We need the lower part of a docking station's lift-out water tank: clean water left, used water right, at least 2 litres each below the rim. A separate top, 268 x 209 mm with 2.5 mm walls and a middle divider, closes it permanently.

Datum: the tank's middle in plan and the deck it hangs from.

- The well under the deck is 255 x 196 mm at its mouth, narrows by 1° a side and is 130.5 mm deep. Ribs low in it centre the tank; they leave 250.1 x 191.1 mm at z -96.
- Three seals in its floor each take an 11 mm spigot ending at z -128.5: clean at (-102.5, 41.5), used at (15.4, 1.5), air at (103.5, 80).
- Inside, 10 mm pipes stand over the used-water and air ports and at (-78.5, 78.5). A 21 mm valve cage stands over the clean port.

Water weighs up to 60 N. The used side sees 7 kPa of suction. Owners also set the tank down on a worktop. Output is 50,000 a year.

Two watertight chambers with ports and sockets come out of one mould, so the tub is injection moulded in ABS, which also welds well to a top of the same material.

The body is 253 x 194 mm with 2.5 mm walls, and its 1° draft matches the well's and leaves 0.3 mm a side at the ribs. Each chamber holds about 121 × 187 × 119 mm = 2.7 litres. A 3 mm flange of 268 x 209 mm rests on the deck and carries the water, so the seals carry none of it.

The divider is 4.4 mm thick at the floor and draft thins it to 2.3 mm at the rim. Keys inside the rim guide the top for welding, with room at front and back for a vibration stroke along the divider.

Sockets 8 mm high hold the three pipes, and a low ring locates the cage. Underneath, the feet reach 1.5 mm lower than the spigots, so a worktop can't damage them. In the well the feet stay 0.5 mm off the floor.

The part in CadQuery (millimetres):

```python
"""Water tub, drawn in the station's coordinates: the tank's middle lies at x = 72.5, y = 108.5, and the top of the deck at z = 318."""

import cadquery as cq

WALL, THIN, RIB = 2.5, 2, 1.5
DRAFT = 1
LOW_DRAFT = 0.5
CORNER_R = 1
PLAY, LEAD_IN = 0.3, 0.4  # between mouldings; chamfer at the mouth of a seat
GLUE_GAP = 0.1
DECK_Z = (315.5, 318)
CLEAN_PORT, DIRTY_PORT, AIR_PORT = (-30, 150), (87.9, 110), (176, 188.5)
TANK = (-61.5, 206.5, 4, 213)
TANK_R = 18
TANK_Z = (321, 386)
TUB, TUB_R, TUB_FLOOR = (-54, 199, 11.5, 205.5), 12, 199
TANK_MID = (TANK[0] + TANK[1]) / 2
TUB_MID, DIVIDER_T, WELD_STROKE = (TUB[2] + TUB[3]) / 2, (4.4, 3.5), 1.2  # the divider's roots in tub and top
TUB_FEET, FOOT_END = [(TANK_MID + x, TUB_MID + y) for x in (-85, 85) for y in (-58, 58)], 188
PIPE_D = 10
SOCKET_H = 8
CLEAN_FLOAT_AT = (-6, 187)
VALVE_BORE = 8
CAGE_D = 21
SPIGOT_END = 189.5


def wider(plan, by):
    return plan[0] - by, plan[1] + by, plan[2] - by, plan[3] + by


def rect(plan, radius):
    """A rectangle with rounded corners, centred on the origin."""
    left, right, front, back = plan
    return cq.Sketch().rect(right - left, back - front).vertices().fillet(radius)


def level(z):
    """A workplane at height z, in the station's coordinates."""
    return cq.Workplane("XY", origin=(0, 0, z))


def middle(z):
    """A workplane at height z, centred on the tank."""
    return cq.Workplane("XY", origin=(TANK_MID, TUB_MID, z))


floor = TUB_FLOOR + WALL
pipes = [DIRTY_PORT, AIR_PORT, CLEAN_FLOAT_AT]
water_ports = [CLEAN_PORT, DIRTY_PORT, AIR_PORT]

# the flange and the tub's outside, with the corner between them rounded
flange = middle(DECK_Z[1]).placeSketch(rect(TANK, TANK_R)).extrude(TANK_Z[0] - DECK_Z[1])
body = (
    middle(TANK_Z[0])
    .placeSketch(rect(TUB, TUB_R))
    .extrude(TUB_FLOOR - TANK_Z[0], taper=DRAFT)
    .faces("<Z")
    .edges()
    .fillet(CORNER_R + WALL)
)
under_flange = cq.selectors.BoxSelector(
    (TUB[0], TUB[2], DECK_Z[1] - 0.1), (TUB[1], TUB[3], DECK_Z[1] + 0.1)
)
tub = flange.union(body).edges(under_flange).fillet(CORNER_R)

# two chambers, one on each side of the divider
divider = (
    middle(floor)
    .rect(DIVIDER_T[0], TANK[3] + 5)
    .extrude(TANK_Z[0] - floor, taper=LOW_DRAFT)
)
chambers = (
    middle(TANK_Z[0])
    .placeSketch(rect(wider(TUB, -WALL), TUB_R - WALL))
    .extrude(floor - TANK_Z[0], taper=DRAFT)
    .cut(divider)
)
chambers = chambers.edges().filter(
    lambda e: e.Center().z < floor + 0.01
    or (abs(e.Center().x - TANK_MID) < DIVIDER_T[0] and e.Center().z < TANK_Z[0] - 1)
).fillet(CORNER_R)
tub = tub.cut(chambers)

# the side keys guide the top along the weld's stroke; those at front and back leave it room, and trap the flash
side_in, end_in = WALL + PLAY + RIB / 2, WALL + WELD_STROKE + RIB / 2
side_keys = (
    level(TANK_Z[0])
    .pushPoints([(x, (40 + 175) / 2) for x in (TANK[0] + side_in, TANK[1] - side_in)])
    .rect(RIB, 175 - 40)
    .extrude(THIN)
)
end_keys = (
    level(TANK_Z[0])
    .pushPoints([(x + 40, y) for x in (-30, 95) for y in (TANK[2] + end_in, TANK[3] - end_in)])
    .rect(80, RIB)
    .extrude(THIN)
)
tub = tub.union(side_keys).union(end_keys)

# sockets for the pipes and the valve's cage; spigots and feet underneath
sockets = level(floor).pushPoints(pipes).circle(PIPE_D / 2 + THIN).extrude(SOCKET_H, taper=DRAFT)
seats = (
    level(floor + SOCKET_H)
    .pushPoints(pipes)
    .circle((PIPE_D + 3 * GLUE_GAP) / 2)
    .extrude(-SOCKET_H, taper=LOW_DRAFT)
)
lead_ins = (
    level(floor + SOCKET_H)
    .pushPoints(pipes)
    .circle((PIPE_D + 3 * GLUE_GAP) / 2 + LEAD_IN)
    .extrude(-1.5 * LEAD_IN, taper=45)
)
tub = tub.union(sockets).cut(seats).cut(lead_ins)

cage_seat = (
    level(floor)
    .pushPoints([CLEAN_PORT])
    .circle((CAGE_D + 2 * RIB + 0.1) / 2)
    .circle((CAGE_D + 0.1) / 2)
    .extrude(RIB)
)
tub = tub.union(cage_seat)

spigots = (
    level(TUB_FLOOR)
    .pushPoints(water_ports)
    .circle((VALVE_BORE + 2 * RIB + 0.2) / 2)
    .extrude(SPIGOT_END + 0.6 - TUB_FLOOR, taper=LOW_DRAFT)
)
spigot_tips = (
    level(SPIGOT_END + 0.6)
    .pushPoints(water_ports)
    .circle(VALVE_BORE / 2 + RIB)
    .extrude(-0.6, taper=35)
)
bores = level(SPIGOT_END).pushPoints(water_ports).circle(VALVE_BORE / 2).extrude(floor - SPIGOT_END)
tub = tub.union(spigots).union(spigot_tips).cut(bores)

foot_bores = (
    level(TUB_FLOOR)
    .pushPoints(TUB_FEET)
    .circle((VALVE_BORE - 0.4) / 2)
    .extrude(FOOT_END - TUB_FLOOR, taper=-LOW_DRAFT)
)
feet = (
    level(TUB_FLOOR)
    .pushPoints(TUB_FEET)
    .circle(VALVE_BORE / 2 + RIB)
    .extrude(FOOT_END - TUB_FLOOR, taper=LOW_DRAFT)
    .cut(foot_bores)
)
pin = middle(TUB_FLOOR).circle(4 / 2).extrude(FOOT_END - TUB_FLOOR, taper=DRAFT)
tub = tub.union(feet).union(pin)

result = tub
```
